In a fuel tap, this part sets the level at which the normal supply runs dry and leaves a reserve in the tank. It stands upright in a 3.97 mm reamed bore, 6 mm deep, which ends at a step down to 3.4 mm. Taking that step as datum, its open mouth must be 52 to 67 mm up, inside a filter whose bore is centred 1.4 mm to one side and has narrowed to 7.2 mm at the top of that range. Petrol must find at least 3 mm of clear bore, no fuel may seep in round the foot, and the motorcycle shakes it constantly; 30,000 are needed a year.

A plain tube does all of this, so it is cut from stock: drawn brass C260, 4 mm outside with a 0.4 mm wall. Brass stands up to petrol, and the 3.2 mm bore clears the 3 mm asked.

In the 3.97 mm seat the tube is a light press of 0.03 mm. Retaining compound seals the foot and locks it against vibration. The tube is pressed down until it meets the step, so its length alone sets the reserve level: 59 mm puts the mouth near the middle of the range.

Its outer side reaches 1.4 + 2 = 3.4 mm from the filter's axis, inside the 3.6 mm radius at the tightest place. Sawing to length and tumbling the edges is all the work it needs.

CAD program (OpenSCAD, mm):

```openscad
// Standpipe.

$fn = 96;

pipe_d = 4;
pipe_wall = 0.4;
pipe_l = 59;

eps = 0.01;

difference() {
    cylinder(d = pipe_d, h = pipe_l);
    translate([0, 0, -eps])
        cylinder(r = pipe_d / 2 - pipe_wall, h = pipe_l + 2 * eps);
}
```
